Design the holder that keeps a one-litre bottle upright on a rolling laboratory station. The bottle is 88 mm across with straight sides up to 180 mm, weighs 1.1 kg full and stands on the deck. It is lifted straight up to take it out.

Behind it runs a 20 mm square slotted rail whose top is 148 mm above the deck. The rail's inner face is 55 mm from the bottle's axis. Its slot is 6 mm wide, centred 10 mm below the top, and a 4.5 mm hole passes through the rail on that line, level with the axis.

Stay within 50 mm of the axis toward the front and 54 mm to either side, where other holders begin. The one in front is a fixed PVC ring, 90 mm across, from 121 to 145 mm above the deck. Door sills jolt the station at 1 g, so the bottle pushes sideways with 11 N. Six are needed a year.

For six a year I print it in PETG, lying flat, so that the layers run round the bottle and the band bends along them.

The bore is 90 mm, 1 mm clear of the bottle all round. The band is 3 mm thick and 28 mm high, and stays 48 mm from the axis. A 100 degree gap leaves about 70 mm between the tips, less than the bottle's 88 mm. If the 11 N push straight at the gap, each tip takes 8.6 N; 8.6 x 46.5 / 42 mm³ = 9.5 MPa in the band, which PETG bears easily.

But the band is too soft to hold the bottle back alone. With E = 2000 MPa and I = 28 x 3³ / 12 = 63 mm⁴, 8.6 x 46.5³ / (2000 x 63) = 6.9 mm; the two arms, 95 and 125 degrees long, give 0.87 and 1.33 times that, so 6 and 9 mm outward at their tips. They swing back as well, and the gap opens by about 20 mm, enough to let the bottle through. The ring in front stops it first, after 50 - 44 = 6 mm, while it would have to go 45 x cos 50° = 29 mm to leave the clip. So the clip must not be used without that ring.

A foot 32 mm wide fills the 10 mm to the rail. Its 5.7 mm tongue enters the slot and stops the clip from turning, so one 3.9 mm tapping screw through the rail is enough, in a 3.1 mm hole. The tongue's flanks slope at 45 degrees and print without support.

The model, in build123d:

```python
"""Bottle clip. Z is the bottle's axis and +Y points to the rail; z = 0 is the clip's underside, 120 mm above the deck."""

from math import cos, radians, sin
from build123d import *

BAR = 20
HALF = BAR / 2
RING_WALL = 3
SPACER_WIDTH = 32
TONGUE_WIDTH = 5.7
TONGUE_HEIGHT = 1.5
HOLDER_PILOT = 3.1
CLIP_BORE, CLIP_HEIGHT, CLIP_GAP, CLIP_GAP_TURN, CLIP_FOOT = 90, 28, 100, -15, 10
CUT = Mode.SUBTRACT


def outline(points, plane=Plane.XZ):
    """A closed outline on the given plane."""
    with BuildSketch(plane) as drawn:
        with BuildLine():
            Polyline(*points, close=True)
        make_face()
    return drawn.sketch


def tongue(y, out, z):
    """The key on a holder's foot that enters the rail's slot"""
    return outline([(y + out * h, z + s * (TONGUE_WIDTH / 2 - h)) for h, s in ((0, -1), (TONGUE_HEIGHT, -1), (TONGUE_HEIGHT, 1), (0, 1))], Plane.YZ)


face, screw_z = CLIP_BORE / 2 + CLIP_FOOT, CLIP_HEIGHT - HALF
gap = [(CLIP_BORE * sin(radians(CLIP_GAP_TURN + a)), -CLIP_BORE * cos(radians(CLIP_GAP_TURN + a))) for a in (-CLIP_GAP / 2, 0, CLIP_GAP / 2)]
with BuildPart() as clip:
    with BuildSketch() as band:
        Circle(CLIP_BORE / 2 + RING_WALL)
        Rectangle(SPACER_WIDTH, face, align=(Align.CENTER, Align.MIN))  # foot
        Circle(CLIP_BORE / 2, mode=CUT)
        Polygon((0, 0), *gap, align=None, mode=CUT)
        fillet([v for v in band.vertices() if v.Y < -HALF], 1.2)
    extrude(amount=CLIP_HEIGHT)
    extrude(tongue(face, 1, screw_z), SPACER_WIDTH / 2, both=True)
    with Locations(Location((0, face, screw_z), (90, 0, 0))):
        Cylinder(HOLDER_PILOT / 2, 3 * CLIP_FOOT, mode=CUT)

result = clip.part
```
